- Holds three contact sleeves of a 230 V, 16 A coupler from behind and keeps their terminals apart.
- Datum: the housing's floor; z runs back. A carrier of 36 mm diameter ends at z -2, and a plug's shroud passes round it down to the floor.
- Sleeve axes: radius 8.75 at 0 (earth), 120 and 240 degrees. Sleeves 9, 7 and 7 mm across, ending at z 28. Each has a collar 2 mm larger in diameter, from z -0.9 to 0.6, with a flat facing outward 0.3 mm beyond the sleeve.
- Round each sleeve a carrier nose (11.7, 9.7 and 9.7 mm across) reaches z -1.
- Terminal screws point outward at z 24, heads 5.6 mm across.
- Behind the floor: a 29.2 mm bore, with two 6 mm screw bosses at radius 14.7, at -55 and 180 degrees. Their screws are 2.9 mm.
- Push from the plug: 150 N.
- 20,000 a year.

Three terminals need insulation between them and a firm stop behind each sleeve. One PA6 V0 moulding gives both.

A 2 mm plate of 36 mm diameter fills the gap between carrier and floor, so the screws clamp it without parts of its own. Pockets in its front take the carrier's noses and then the collars, with 0.1 mm of play. The pockets copy the collars' flats, which keeps the terminals facing outward. Even if one live collar took all 150 N, it would bear on about 15 mm²: 10 MPa.

Behind the plate three towers run to the sleeves' ends. Bore and outside taper alike, so the wall stays near 1.75 mm. The earth tower is trimmed to 0.9 mm on its outer side, where the housing's bore limits it. Each tower has a 6.2 mm window, open at the end, so the screw head passes down to the brass.

A ring 29 mm across and 1.5 mm high centres the part in the bore. Gaps in it fit the screw bosses and set its angle.

The part in CadQuery (millimetres):

```python
"""Carrier back. Here z runs back from the coupler's mouth, so the housing's floor, the brief's datum, lies at z 38."""

import math
import cadquery as cq

DRAFT = 0.6
SLOPE = math.tan(math.radians(DRAFT))
BORE_DEPTH = 38
CARRIER_R, CARRIER_FACE = 18, 1.5
CONTACT_CIRCLE = 8.75
LINE_PIN = 5
EARTH_PIN = 7
POLES = [(0, EARTH_PIN), (120, LINE_PIN), (240, LINE_PIN)]
SPIGOT_BORE_R = 14.6
SCREW_CIRCLE, SCREW_ANGLES = 14.7, (-55, 180)
SCREW_D = 2.9
BOSS_R = 3
SLEEVE_WALL = 1
SLEEVE_END = 66
STOP_Z, STOP_L, STOP_H, STOP_FLAT = 37.1, 1.5, 1, 0.3  # the collar that lies between carrier and carrier back
WIRE_DEPTH = 9
TERMINAL_Z = 62
HEAD_ROOM = 6.2
BACK_T = 2
TUBE_WALL = 1.7
TOWER_WALL = 2.1
PILOT_L = 1.5


def polar(r, angle):
    return r * math.cos(math.radians(angle)), r * math.sin(math.radians(angle))


SCREWS = [polar(SCREW_CIRCLE, angle) for angle in SCREW_ANGLES]


def drafted(r, z0, z1, at=(0, 0)):
    """A round of radius r at z0 that narrows by the draft toward z1."""
    return (
        cq.Workplane("YZ", origin=(*at, 0))
        .polyline([(0, z0), (r, z0), (r - SLOPE * abs(z1 - z0), z1), (0, z1)])
        .close()
        .revolve(360, (0, 0, 0), (0, 1, 0))
    )


def tube(angle, pin, play=0):
    """Of the carrier, round a sleeve's nose. Its end stands in the carrier back and stops the sleeve's collar."""
    return drafted(pin / 2 + SLEEVE_WALL + TUBE_WALL + play, CARRIER_FACE + 2, STOP_Z - 0.1, polar(CONTACT_CIRCLE, angle))


def collar(pin, play=0):
    """Of a sleeve. Its flat keeps the terminal facing outward."""
    r = pin / 2 + SLEEVE_WALL + play
    flat = r + STOP_FLAT
    half = math.sqrt((r + STOP_H) ** 2 - flat**2)
    return (
        cq.Workplane("XY", origin=(0, 0, STOP_Z - play))
        .moveTo(flat, half)
        .threePointArc((-(r + STOP_H), 0), (flat, -half))
        .close()
        .extrude(STOP_L + 2 * play)
    )


def sleeve_room(angle, pin):
    tail = drafted(pin / 2 + SLEEVE_WALL + 0.05 + SLOPE * (SLEEVE_END - STOP_Z), STOP_Z, SLEEVE_END)
    return tail.union(collar(pin, 0.1)).translate((CONTACT_CIRCLE, 0, 0)).rotate((0, 0, 0), (0, 0, 1), angle)


front, pilot = BORE_DEPTH - BACK_T, SPIGOT_BORE_R - 0.1

# a ring centres it in the spigot, and the bosses there key it
bosses = cq.Workplane("XY", origin=(0, 0, BORE_DEPTH)).pushPoints(SCREWS).circle(BOSS_R + 0.1).extrude(PILOT_L)
back = (
    cq.Workplane("XY", origin=(0, 0, BORE_DEPTH))
    .circle(pilot)
    .circle(pilot - 1.2)
    .extrude(PILOT_L)
    .cut(bosses)
)
for angle, pin in POLES:
    back = back.union(drafted(pin / 2 + SLEEVE_WALL + TOWER_WALL, BORE_DEPTH, SLEEVE_END, polar(CONTACT_CIRCLE, angle)))
back = back.intersect(drafted(pilot - 0.01, BORE_DEPTH, SLEEVE_END))
back = back.union(drafted(CARRIER_R, front, BORE_DEPTH))

for angle, pin in POLES:
    head_room = (  # the screw's head passes right down to the brass
        cq.Workplane("XY", origin=(0, 0, TERMINAL_Z - HEAD_ROOM / 2))
        .center(CONTACT_CIRCLE + 5, 0)
        .rect(10, HEAD_ROOM)
        .extrude(WIRE_DEPTH, taper=-DRAFT)
        .rotate((0, 0, 0), (0, 0, 1), angle)
    )
    back = back.cut(sleeve_room(angle, pin)).cut(tube(angle, pin, 0.1)).cut(head_room)

screw_holes = cq.Workplane("XY", origin=(0, 0, front)).pushPoints(SCREWS).circle(SCREW_D / 2 + 0.2).extrude(2 * BACK_T)
result = back.cut(screw_holes)
```
